A robot's rods swing on hardened steel balls of 15.94 mm, each faced off 7.6 mm from its centre on the side away from its 8 mm neck. We need the replaceable liner between ball and rod end. From the ball's centre, the aluminium seat is a 19 H7 half sphere that runs straight on for 2 mm toward the neck; a 5 mm hole goes out through its crown, whose outside is 12 mm from the centre. The joint swings 40° each way at up to 100 cycles a minute, without grease, in a cell that is sprayed down. A spring presses the liner onto the ball with 260 N, and the rod pulls across it with up to 460 N. Fitters must be able to drive out a worn one with a punch. 2400 a year.

Acetal runs dry on hardened steel and stands water. I turn it from bar: the fit matters more than the cycle time, and 2400 a year doesn't call for a mould.

The wall is 1.5 mm. The outside is 19.08 mm, so it presses into the seat, and pressing closes the bore by as much; I therefore bore it 16.08. With h8 and H8 limits the ball has 0.06 to 0.14 mm of play.

The straight lip follows the seat 2 mm past the centre, so the rod's cross pull bears inside the rim. The neck still clears it to about 47°. That pull of 460 N bears on half the ball's disc, about 100 mm², which is 4.6 MPa on average, though it peaks several times higher toward the rim.

A 4.6 mm pip stands in the crown's hole and ends 0.5 mm below the outside, where a punch finds it. The hollow ends in a drill's point.

The model, in FreeCAD:

```python
"""Bearing cup. The ball's centre is the origin and the mouth faces -z."""

import math
import FreeCAD as App
import Part
from FreeCAD import Vector

BALL_D = 16
SOCKET_LIP = 2  # socket and cup run straight on past the ball's equator, so that the rod's force bears well inside the rim
CUP_D, CUP_GRIP = 19, 0.08  # the cup is that much over its seat; pressing closes it as far, so its bore is as much over size
CUP_POINT = (5, 140)
CUP_PIP = (4.6, 11.5)
CUP_EDGE = 0.3
CUP_BORE = BALL_D + CUP_GRIP
CUP_POINT_Z = math.sqrt(CUP_BORE**2 - CUP_POINT[0] ** 2) / 2  # where the hollow ends in a drill's point


def ball_arc(d, x):
    """Arc of a ball's section, from the equator up to the distance x from the axis."""
    end = math.acos(2 * x / d)
    points = [Vector(d / 2 * math.cos(a), 0, d / 2 * math.sin(a)) for a in (0, end / 2, end)]
    return Part.Arc(*points).toShape()


point = CUP_POINT[0] / 2
tip = CUP_POINT_Z + point / math.tan(math.radians(CUP_POINT[1] / 2))
outer_d = CUP_D + CUP_GRIP
pip = CUP_PIP[0] / 2
pip_z = math.sqrt(outer_d**2 - CUP_PIP[0] ** 2) / 2  # where the pip leaves the ball

top = Part.makePolygon([
    Vector(point, 0, CUP_POINT_Z),
    Vector(0, 0, tip),
    Vector(0, 0, CUP_PIP[1]),
    Vector(pip, 0, CUP_PIP[1]),
    Vector(pip, 0, pip_z),
])
lip = Part.makePolygon([
    Vector(outer_d / 2, 0, 0),
    Vector(outer_d / 2, 0, -SOCKET_LIP),
    Vector(CUP_BORE / 2 + CUP_EDGE, 0, -SOCKET_LIP),
    Vector(CUP_BORE / 2, 0, -SOCKET_LIP + CUP_EDGE),
    Vector(CUP_BORE / 2, 0, 0),
])
section = Part.Wire([ball_arc(CUP_BORE, point)] + top.Edges + [ball_arc(outer_d, pip)] + lip.Edges)
cup = Part.Face(section).revolve(Vector(0, 0, 0), Vector(0, 0, 1), 360)

result = cup
Part.show(result)
```
